Floating top of a magnetic block; 300 a year. Datum: centre of the underside, z up.

- Locates microplates lowered by gripper or hand: 127.76 x 85.48 mm ±0.25, corners from R1.6, skirt opening 111 x 75, 12 x 8 wells at 9 mm. Skirt feet hang at z = 10.9 to 15.5; some plates must stand on theirs at 10.5.
- Under each well, a ring magnet 8 x 4 x 6 mm, top at z = 16.5.
- At (±45, ±37.5), ring magnets 8 x 5 x 8 mm, lower faces at z = 0.4.
- At (±58.8, ±30), flanged bushes: shank 5.53 x 3 mm, pressed in; flange 6.8 x 0.8 mm, underside at z = 3.2. Above them 6 mm screw heads reach z = 9.
- The underside lands on a flat 127.6 x 85.6 mm base, with up to 100 N.
- Room: 136 x 94 mm.
- At most 320 g. Spills must drain; 70% ethanol, 80 °C.

Wells must line up with magnets, so locators and pockets belong in one piece, cut in one set-up: aluminium 6061-T6, milled from plate and anodised. It weighs about 270 g.

The nest is 128.3 x 86.1 mm, which clears the largest plate by about 0.3 mm. That is wider than the base, so four L-shaped corners overhang the slab by 3 mm. They have 1.5 mm lead-ins and a 5 mm relief for the plate's corner. The sides between them stay open for jaws and fingers, with a recess in each long side and a lowered step at each end.

The ledge lies at 10.5 mm. A 109 x 73 mm platform rises to 13.5 inside the skirt and holds the rings in pockets 8.2 mm wide and 3 mm deep. A 5 mm drain runs down from each.

Below, 8.4 mm deep pockets set the other magnets back 0.4 mm. The bushes sit in 5.5 mm seats under 7 mm counterbores, which clear the screw heads.

CAD program (CadQuery, mm):

```python
"""Carrier."""

from math import radians, tan
import cadquery as cq

LENGTH, WIDTH, CORNER_R = 127.6, 85.6, 3
STROKE = 3  # the gap between the plates
EDGE_BREAK = 0.3
STEP_Z, LEDGE_Z, PLATFORM_Z, CARRIER_H = 8.5, 10.5, 13.5, 20
PLATFORM_L, PLATFORM_W, PLATFORM_R = 109, 73, 5  # inside the 111 x 75 skirt of an SBS plate
RECESS_L, RECESS_DEPTH, RECESS_ANGLE = 75, 2.5, 60  # gripper recess in each long side
STEP_DEPTH = 3  # finger step in each short side
INSIDE_R, OUTSIDE_R = 3, 1.5
LEDGE_CHAMFER = 0.5
RUNOUT_R, RUNOUT_GAP = 2.6, 0.8  # the ledge's chamfer fades out short of the locators
NEST_L, NEST_W = 128.3, 86.1
OVERHANG, LEG, LEAD_IN = 3, 13, 1.5
RELIEF_D, RELIEF_INSET = 5, 1.7
DIP_R, DIP_DEPTH = 6.35, 0.6  # the top dips at the corner, with a land in place of a feather edge
COLUMNS, ROWS, PITCH = 12, 8, 9
RING_D = 8
RING_PROUD = 3
RING_H = 6
DRAIN_D = 5  # under each ring: spills and rinse water run through, and the bonding jig's pin comes up it
GLUE_PLAY, POCKET_CHAMFER = 0.2, 0.25  # of each magnet's pocket: play on the diameter, lead-in at the mouth
CUSHION_X = 45
CUSHION_Y = 37.5
UPPER_D = 8
UPPER_H = 8
CUSHION_SETBACK = 0.4  # of the magnets in the underside: sets their preload against the base's magnets, which repel them, and keeps the two from striking
BOLT_X, BOLT_Y, COUNTERBORE_D = 58.8, 30, 7
SHOULDER_L = 10
SEAT_DEPTH = 3  # the shoulder stands in an H8 seat of the base, which locates it and takes side loads
BUSH_SEAT_D = 5.5
FLANGE_T = 0.8
OUTER_L, OUTER_W, OUTER_R = LENGTH + 2 * OVERHANG, WIDTH + 2 * OVERHANG, CORNER_R + OVERHANG
LEG_X, LEG_Y = OUTER_L / 2 - LEG, OUTER_W / 2 - LEG  # where the locators' legs end
RELIEF_X, RELIEF_Y = NEST_L / 2 - RELIEF_INSET, NEST_W / 2 - RELIEF_INSET
STEP_X = LENGTH / 2 - STEP_DEPTH
RING_SEAT_Z = PLATFORM_Z + RING_PROUD - RING_H
FLANGE_Z = SHOULDER_L - SEAT_DEPTH - STROKE - FLANGE_T  # the counterbores' floors
RING_POCKET_D = RING_D + GLUE_PLAY
UPPER_POCKET_D = UPPER_D + GLUE_PLAY
UPPER_POCKET_H = UPPER_H + CUSHION_SETBACK


def corners(x, y):
    return [(x, y), (-x, y), (-x, -y), (x, -y)]


def rounded_plate(length, width, radius, bottom, top):
    """A plate with rounded corners between two heights."""
    return (
        cq.Workplane(origin=(0, 0, bottom))
        .box(length, width, top - bottom, centered=(True, True, False))
        .edges("|Z")
        .fillet(radius)
    )


def long_side(end_x, end_r):
    """The back edge of the ledge from left to right, as corners (x, y, radius)."""
    slant = RECESS_DEPTH / 2 / tan(radians(RECESS_ANGLE))
    right = [(RECESS_L / 2 - slant, WIDTH / 2 - RECESS_DEPTH, INSIDE_R),
             (RECESS_L / 2 + slant, WIDTH / 2, OUTSIDE_R),
             (end_x, WIDTH / 2, end_r),
             (end_x, OUTER_W / 2 + OVERHANG, 0)]
    return [(-x, y, r) for x, y, r in reversed(right)] + right


def side_bays(end_x, end_r):
    """The room between the locators along both long sides, with the gripper recess."""
    outline = long_side(end_x, end_r)
    bay = cq.Sketch().polygon([(x, y) for x, y, r in outline + outline[:1]])
    for x, y, r in outline[1:-1]:
        bay = bay.reset().vertices(cq.selectors.NearestToPointSelector((x, y, 0))).fillet(r)
    return cq.Workplane().placeSketch(bay.reset()).extrude(LEDGE_Z).mirror("XZ", union=True)


def make_locator():
    """One L-shaped corner post, with its lead-ins and the relief for the microplate's corner."""
    dip = (
        cq.Workplane(cq.Plane(
            origin=(RELIEF_X, RELIEF_Y, CARRIER_H - DIP_DEPTH + DIP_R), xDir=(0, 0, 1), normal=(1, 1, 0)
        ))
        .circle(DIP_R)
        .extrude(LEG / 2, both=True)
    )
    return (
        cq.Workplane(origin=(LEG_X, LEG_Y, LEDGE_Z))
        .box(LEG, LEG, CARRIER_H - LEDGE_Z, centered=False)
        .cut(cq.Workplane().box(NEST_L, NEST_W, 3 * CARRIER_H))
        .faces(">Z")
        .edges("not(>X or >Y)")
        .chamfer(LEAD_IN)
        .intersect(rounded_plate(OUTER_L, OUTER_W, OUTER_R, 0, CARRIER_H))
        .copyWorkplane(cq.Workplane(origin=(0, 0, CARRIER_H)))
        .pushPoints([(RELIEF_X, RELIEF_Y)])
        .cskHole(RELIEF_D, RELIEF_D + 2 * LEAD_IN, 90)
        .cut(dip)
    )


bays, runout_bays = side_bays(LEG_X, INSIDE_R), side_bays(LEG_X - RUNOUT_GAP, RUNOUT_R)
locator = make_locator()

# ledge for the microplate's skirt, reaching out under the locators
finger_step = rounded_plate(LEG, 2 * LEG_Y, INSIDE_R, STEP_Z, LEDGE_Z)
ledge = (
    rounded_plate(OUTER_L, OUTER_W, OUTER_R, STEP_Z, LEDGE_Z)
    .cut(runout_bays)
    .cut(finger_step.translate((STEP_X + LEG / 2, 0, 0)))
    .cut(finger_step.translate((-STEP_X - LEG / 2, 0, 0)))
    .faces(">Z")
    .edges()
    .filter(lambda e: abs(e.Center().x) < LEG_X)
    .chamfer(LEDGE_CHAMFER)
)

# slab, with the gripper recesses
carrier = (
    ledge.union(rounded_plate(LENGTH, WIDTH, CORNER_R, 0, STEP_Z))
    .cut(bays)
    .faces("<Z")
    .edges()
    .chamfer(EDGE_BREAK)
)

# platform
platform = (
    rounded_plate(PLATFORM_L, PLATFORM_W, PLATFORM_R, LEDGE_Z, PLATFORM_Z)
    .faces(">Z")
    .edges()
    .chamfer(EDGE_BREAK)
)
carrier = carrier.union(platform)

# locators
carrier = carrier.union(locator.mirror("YZ", union=True).mirror("XZ", union=True))

# ring pockets and their drains
carrier = (
    carrier.copyWorkplane(cq.Workplane(origin=(0, 0, PLATFORM_Z)))
    .rarray(PITCH, PITCH, COLUMNS, ROWS)
    .cskHole(RING_POCKET_D, RING_POCKET_D + 2 * POCKET_CHAMFER, 90, PLATFORM_Z - RING_SEAT_Z)
    .rarray(PITCH, PITCH, COLUMNS, ROWS)
    .hole(DRAIN_D)
)

# seats of the guide bushes, counterbored for the bolt heads
carrier = (
    carrier.copyWorkplane(cq.Workplane(origin=(0, 0, LEDGE_Z)))
    .pushPoints(corners(BOLT_X, BOLT_Y))
    .cskHole(COUNTERBORE_D, COUNTERBORE_D + 2 * LEDGE_CHAMFER, 90, LEDGE_Z - FLANGE_Z)
    .pushPoints(corners(BOLT_X, BOLT_Y))
    .hole(BUSH_SEAT_D)
)

# pockets of the upper cushion magnets
carrier = (
    carrier.copyWorkplane(cq.Workplane(cq.Plane(origin=(0, 0, 0), xDir=(1, 0, 0), normal=(0, 0, -1))))
    .pushPoints(corners(CUSHION_X, CUSHION_Y))
    .cskHole(UPPER_POCKET_D, UPPER_POCKET_D + 2 * POCKET_CHAMFER, 90, UPPER_POCKET_H)
)

result = carrier
```
